Design the head that closes the top of a toy robot and covers a spinning wheel. Coordinates: desk z = 0, body middle x = y = 0, front −y.

- Torso: rim at z 95; at z 90 it is 68.4 wide and runs from y −34.7 to 32.8. Four 3 mm holes, 5.3 deep, at x ±30.1, y −24.8 and 28.6. Inside its side walls, at y ±11, beads reach in to x ±31.85 with square undersides at z 85.7.
- Wheel: radius 20 about y −0.7, top at z 96.3.
- Visor: fits from inside, with 3 mm holes at x ±19, y −10.6.
- Battery box behind: x ±24.5, top z 98. Hold its tab, 8 wide, y 30 to 31.8, top z 101.3.
- Two 1.1 mm leads leave at x −12 over a saddle at z 104.45; pinch them.

A child presses it on with under 40 N; a 90 N pull must not free it. Top below z 150. Yearly need: 100,000.

Pushing on easily and holding 90 N call for latches that bend sideways but pull straight. I mould the head in ABS as a 1.3 mm domed shell, from z 90 to 130, with four fingers hanging inside.

Each finger is 2.6 wide and 2.2 thick, with a square notch 0.7 deep that takes the torso's bead with 0.2 mm of room. A quarter of the pull is 22.5 N. It acts 1.1 mm off the middle of the 1.5 mm neck: about 25 MPa bending plus 6 tension, within ABS. The notches need two slides in the mould.

Four pegs of 2.88 mm slip into the torso's holes and locate the head; ribs beside them land on its rim. The visor's two pegs have crush edges, as they must hold by themselves.

At the back, three small wedges close on the box's tab, and a tooth stops 0.7 mm above the saddle, so it squeezes the 1.1 mm leads. An eave reaches 7 mm out over the box's top.

CAD program (CadQuery, mm):

```python
"""Head."""

import math
import cadquery as cq

WALL = 1.3
DRAFT = 1
DEEP_DRAFT = 0.6  # tall walls
PRESS = 0.08  # the six edges of a crush peg are this much wider than its hole
SLIP = 0.12  # a locating peg is this much under its hole
BITE = 0.15  # each wedge bites half of this into the battery box's tab
PEG_D = 3
PEG_GRIP = 4.3
WAIST_Z = 52  # seam of torso and base
NECK_Z = 90  # lower edge of the head
RIM_Z = 95
HEIGHT = 130
BOX_Y, BOX_Z = 30, 25  # lower front edge of the battery box
BODY_X = 34.6  # at the waist
RECESS_X = 24.7
PEG_X, PEG_FRONT_Y, PEG_BACK_Y = 30.1, -24.8, 28.6  # corner posts
DOME_Z = NECK_Z - 1
BROW = 5  # the front of each arch leans back by this much
CROWN = [(0, -37.8, 35.2, 128), (33, -34.9, 35.2, 126)]
HEAD_END = [(35.9, -33.1, 35, 124), (36.9, -22.3, 25, 120)]
HEAD_ROOM_X = 34.45
EAR = [(36.4, -22.6, 25.3, 120.3), (43, -18.6, 21.8, 116.7)]
EAR_Z, EAR_X, EAR_DOME_R = 94.6, 42.8, 150
EAR_NOTCHES = (0.2, 0.35, 0.5, 0.65, 0.8)  # along the arch
BAND = (10, -37.4, 35.8, HEIGHT)
BAND_FOOT_X = 12.5
BAND_LIP_Y, BAND_LIP_Z = -19.6, 120.8
WINDOW_X, WINDOW_TOP_X, WINDOW_TOP_Y, WINDOW_Z = 27.2, 25.4, -14, 99.3
VISOR_PEG_X, VISOR_PEG_Y, VISOR_PEG_Z = 19, -10.6, 120.5
LATCH_X, LATCH_Z, LATCH_ROOT_Z, LATCH_T, LATCH_W = 32.65, 85.5, 100, 2.2, 2.6  # four fingers lock the head on
LATCH_Y = (-11, 11)
LATCH_CATCH = 0.7
CHIN, CHIN_H = [(WINDOW_X - 0.8, WINDOW_Z + 0.4), (33.2, DOME_Z)], 0.4  # facet under the visor
EAVE_Y, EAVE_T = 37, 1.5  # over the battery box
BOX_H = 73
TAB_W, TAB_H, TAB_T = 8, 3.3, 1.8
SOCKET_X = 12
LEAD_D = 1.1
LEAD_Z = 104.8
GRIP_Y, GRIP_GAP = (27.8, 29.1), 0.7  # head and torso pinch them where they leave


def lean(height, angle=DEEP_DRAFT):
    return height * math.tan(math.radians(angle))


def outline(points):
    """A sketch through points; a third number rounds that corner."""
    sketch = cq.Sketch().polygon([p[:2] for p in [*points, points[0]]])
    for p in points:
        if len(p) > 2:
            corner = cq.selectors.NearestToPointSelector((p[0], p[1], 0))
            sketch = sketch.vertices(corner).fillet(p[2]).reset()
    return sketch


def both_sides(points):
    """A symmetric outline from its right half."""
    return [*points, *[(-p[0], *p[1:]) for p in reversed(points)]]


def ruled(*sections):
    return cq.Workplane(obj=cq.Solid.makeLoft(list(sections), True))


def block(x, y, z, draft=0):
    """A box over three ranges that narrows toward the second z."""
    return (
        cq.Workplane("XY", origin=((x[0] + x[1]) / 2, (y[0] + y[1]) / 2, z[0]))
        .rect(x[1] - x[0], y[1] - y[0])
        .extrude(z[1] - z[0], taper=draft)
    )


def across(points, x0, x1):
    """A side outline (y, z) drawn out from x0 to x1."""
    return cq.Workplane("YZ", origin=(x0, 0, 0)).placeSketch(outline(points)).extrude(x1 - x0)


def lengthwise(points, y0, y1):
    """A front outline (x, z) drawn out from y0 to y1."""
    return cq.Workplane("XZ", origin=(0, y0, 0)).placeSketch(outline(points)).extrude(y0 - y1)


def peg(x, y, d, tip_z, root_z, crush=True):
    """A peg for a hole of d: a lead-in, a seat that slips in or whose six edges crush like a knurl, then draft."""
    way, r = (1 if root_z > tip_z else -1), (d + PRESS if crush else d - SLIP) / 2
    root = r + lean(abs(root_z - tip_z) - PEG_GRIP, 0.7)
    solid = (
        cq.Workplane("XZ", origin=(x, y, 0))
        .polyline([(0, tip_z), (r - 0.4, tip_z), (r, tip_z + way * 0.5), (r, tip_z + way * PEG_GRIP), (root, root_z), (0, root_z)])
        .close()
        .revolve(360, (0, 0, 0), (0, 1, 0))
    )
    if crush:
        solid = solid.cut(
            cq.Workplane("XY", origin=(x, y, tip_z + way * (PEG_GRIP / 2 - 0.3)))
            .polarArray(0.9 * r + 0.5, 0, 360, 6)
            .box(1, d, PEG_GRIP + 0.4)
        )
    return solid


def pair(solid):
    """A feature of the right side, and its mirror image."""
    return solid.union(solid.mirror("YZ"))


def arch(x, front, back, top, inset=0):
    """Half an ellipse across the head."""
    front, back, high = front + inset, back - inset, 2 * (top - inset) - DOME_Z
    poles = [(front, DOME_Z), (front + BROW * (back - front) / 70, high), (back, high), (back, DOME_Z)]
    rim = cq.Edge.makeBezier([cq.Vector(x, y, z) for y, z in poles])
    curve = rim._geomAdaptor().Curve().Bezier()
    for pole in (2, 3):
        curve.SetWeight(pole, 1 / 3)
    foot = cq.Edge.makeLine(cq.Vector(x, back, DOME_Z), cq.Vector(x, front, DOME_Z))
    return cq.Wire.assembleEdges([rim, foot])


def barrel(inset=0):
    mid, end = CROWN
    sections = [arch(-end[0], *end[1:], inset), arch(*mid, inset), arch(*end, inset)]
    return cq.Workplane(obj=cq.Solid.makeLoft(sections))


def head_room():
    return (
        barrel(WALL)
        .union(pair(ruled(arch(*CROWN[1], WALL), arch(*HEAD_END[0], WALL + 0.2))))
        .intersect(block((-HEAD_ROOM_X, HEAD_ROOM_X), (-50, 50), (DOME_Z, HEIGHT), DEEP_DRAFT))
        .union(band(WALL, BAND_LIP_Y + 4, 22))
    )


def band(inset, y0, y1):
    """The raised band over the crown."""
    foot = CROWN[0][1:]
    top_x, foot_x = BAND[0] - inset / 2, BAND_FOOT_X - inset / 2
    return ruled(
        arch(-foot_x, *foot, inset + 0.5), arch(-top_x, *BAND[1:], inset),
        arch(top_x, *BAND[1:], inset), arch(foot_x, *foot, inset + 0.5),
    ).intersect(across([(y0 - 3, NECK_Z + 3), (y0, BAND_LIP_Z), (y0 + 5, HEIGHT + 1), (y1, HEIGHT + 1), (y1 + 3, NECK_Z + 3)], -20, 20))


def ear(inset=0):
    centre = (EAR_X - EAR_DOME_R, (EAR[0][1] + EAR[0][2]) / 2, EAR_Z - 3)
    dome = cq.Workplane(cq.Plane(origin=centre, xDir=(-1, 0, 0), normal=(0, 0, 1))).sphere(EAR_DOME_R - inset)
    return ruled(arch(EAR[0][0] - 1, *EAR[0][1:], inset - 0.55), arch(*EAR[1], inset)).intersect(dome)


def ear_room():
    """The hollow of an ear, open below, and the space under it."""
    x = HEAD_END[0][0] - 0.1
    return (
        ear(WALL)
        .union(block((30, 50), (EAR[0][1] - 0.4, EAR[0][2] + 0.4), (DOME_Z - 1, EAR_Z), 2))
        .intersect(block((x, 60), (-40, 40), (DOME_Z - 1, HEIGHT), DEEP_DRAFT))
    )


def window():
    plan = [(WINDOW_X - 0.4, -45), (WINDOW_X - 0.4, -29), (WINDOW_TOP_X - 1, WINDOW_TOP_Y - 1.4, 3), (BAND_FOOT_X + 0.6, WINDOW_TOP_Y - 1.4), (BAND[0] + 1.2, BAND_LIP_Y - 1.2)]
    top = [(p[0] + dx, p[1] + 1.6, *p[2:]) for p, dx in zip(plan, (1.2, 1.2, 1.2, -1.2, -1.2))]
    return (
        cq.Workplane("XY", origin=(0, 0, WINDOW_Z - 1))
        .placeSketch(
            outline(both_sides(plan)),
            outline(both_sides(top)).moved(cq.Location(cq.Vector(0, 0, HEIGHT + 1 - (WINDOW_Z - 1)))),
        )
        .loft(ruled=True)
        .intersect(lengthwise(both_sides([(WINDOW_X - 0.5, WINDOW_Z, 3), (WINDOW_X + 3, HEIGHT + 2)]), -50, 0))
    )


def head_notches():
    """Openings in the back of the head for the battery box and the motor's leads."""
    return (
        block((-RECESS_X - 0.2, RECESS_X + 0.2), (26, 60), (DOME_Z - 1, BOX_Z + BOX_H), DRAFT)
        .union(block((-TAB_W / 2 - 0.4, TAB_W / 2 + 0.4), (26, 60), (DOME_Z - 1, BOX_Z + BOX_H + 0.3), DRAFT))
        .union(block((-SOCKET_X - 2.6, -SOCKET_X + 2.6), (26, 60), (DOME_Z - 1, LEAD_Z + 1.3), DRAFT))
    )


def make_head():
    chin = barrel(-CHIN_H).intersect(lengthwise(both_sides(CHIN), -50, -25))
    eave = (
        cq.Workplane("XY", origin=(0, 0, BOX_Z + BOX_H))
        .placeSketch(outline(both_sides([(RECESS_X, 28), (RECESS_X, EAVE_Y, 1.5)])))
        .extrude(EAVE_T, taper=2)
    )
    return (
        barrel()
        .union(pair(ruled(arch(*CROWN[1]), *[arch(*row) for row in HEAD_END])))
        .union(band(0, BAND_LIP_Y, 40))
        .union(pair(ear()))
        .union(chin)
        .union(eave)
        .cut(pair(ear_notches()))
        .cut(head_room())
        .cut(pair(ear_room()))
        .cut(window())
        .cut(head_notches())
        .intersect(block((-100, 100), (-100, 100), (NECK_Z, HEIGHT + 20)))
        .union(pair(head_pegs()))
        .union(head_grips())
    )


def ear_notches():
    """Shallow nicks across the rim of an ear."""
    rims = [max(arch(*row).Edges(), key=lambda edge: edge.Length()) for row in EAR]
    nicks = cq.Workplane("XY")
    for place in EAR_NOTCHES:
        foot, tip = (rim.positionAt(place) for rim in rims)
        way = tip - foot
        out = way.cross(rims[0].tangentAt(place)).normalized()
        centre = foot + way * 0.6 + out * (1.2 if out.x > 0 else -1.2)
        nicks = nicks.union(cq.Workplane(cq.Plane(origin=centre, normal=way)).cylinder(way.Length * 0.85, 1.5))
    return nicks


def latch(y):
    """A finger that hangs from the crown; its square notch takes a bead on the torso's side wall, and presses on it."""
    x, z, deep = LATCH_X, LATCH_Z, LATCH_CATCH
    tip, wall = z - 3.2, HEAD_ROOM_X + 0.9
    side = [(x - LATCH_T, tip), (x - 1.1, tip), (x, z - 0.7), (x, z), (x - deep, z), (x - deep, z + 1.3), (x, z + 3.1),
            (x + lean(LATCH_ROOT_Z - z), LATCH_ROOT_Z), (wall, LATCH_ROOT_Z), (wall, HEIGHT), (x - LATCH_T - lean(HEIGHT - tip), HEIGHT)]
    half = LATCH_W / 2 + lean(HEIGHT - z)
    return lengthwise(side, y - LATCH_W, y + LATCH_W).intersect(
        block((20, 40), (y - half, y + half), (HEIGHT, tip - 1), DEEP_DRAFT)
    )


def head_grips():
    """Three wedges that close on the battery box's tab, and a tooth that pinches the motor's leads."""
    low, top = BOX_Z + BOX_H + 0.4, BOX_Z + BOX_H + TAB_H
    x, y = TAB_W / 2 - BITE / 2, BOX_Y + TAB_T - BITE / 2
    sides = pair(
        lengthwise([(x + 0.7, low), (x + 1.7, low), (x + 1.9, top + 8), (x - 0.2, top + 8), (x, top - 1)], BOX_Y - 1, EAVE_Y)
    ).intersect(block((-TAB_W, TAB_W), (BOX_Y + 0.1, EAVE_Y), (top + 8, low), DRAFT))
    back = across(
        [(y + 0.8, low), (EAVE_Y, low), (EAVE_Y, top + 5), (y - 0.2, top + 5), (y, top)], -1, 1
    ).intersect(block((-0.7, 0.7), (BOX_Y, EAVE_Y), (top + 5, low), DRAFT))
    tooth = block((-SOCKET_X - LEAD_D - 0.1, -SOCKET_X + LEAD_D + 0.1), (GRIP_Y[0] - 0.2, GRIP_Y[1]), (LEAD_Z + 8, LEAD_Z + GRIP_GAP / 2), DRAFT)
    return sides.union(back).union(tooth).intersect(barrel(WALL / 2))


def head_pegs():
    """Pegs for the torso and the visor, and the latches; the ribs land on the torso's corner posts."""
    pegs = cq.Workplane("XY")
    for y in LATCH_Y:
        pegs = pegs.union(latch(y))
    for y in (PEG_FRONT_Y, PEG_BACK_Y):
        pegs = pegs.union(peg(PEG_X, y, PEG_D, RIM_Z - PEG_GRIP, HEIGHT, crush=False))
        pegs = pegs.union(block((PEG_X, HEAD_ROOM_X + 0.9), (y - 0.7, y + 0.7), (RIM_Z + 18, RIM_Z), 0.7))
    pegs = pegs.union(peg(VISOR_PEG_X, VISOR_PEG_Y, PEG_D, VISOR_PEG_Z, HEIGHT))
    return pegs.intersect(
        barrel(WALL / 2)
        .union(ruled(arch(*CROWN[1], WALL / 2), arch(*HEAD_END[0], WALL / 2)))
        .union(block((0, BODY_X), (-20, 20), (WAIST_Z, RIM_Z)))
    )


result = make_head()
```
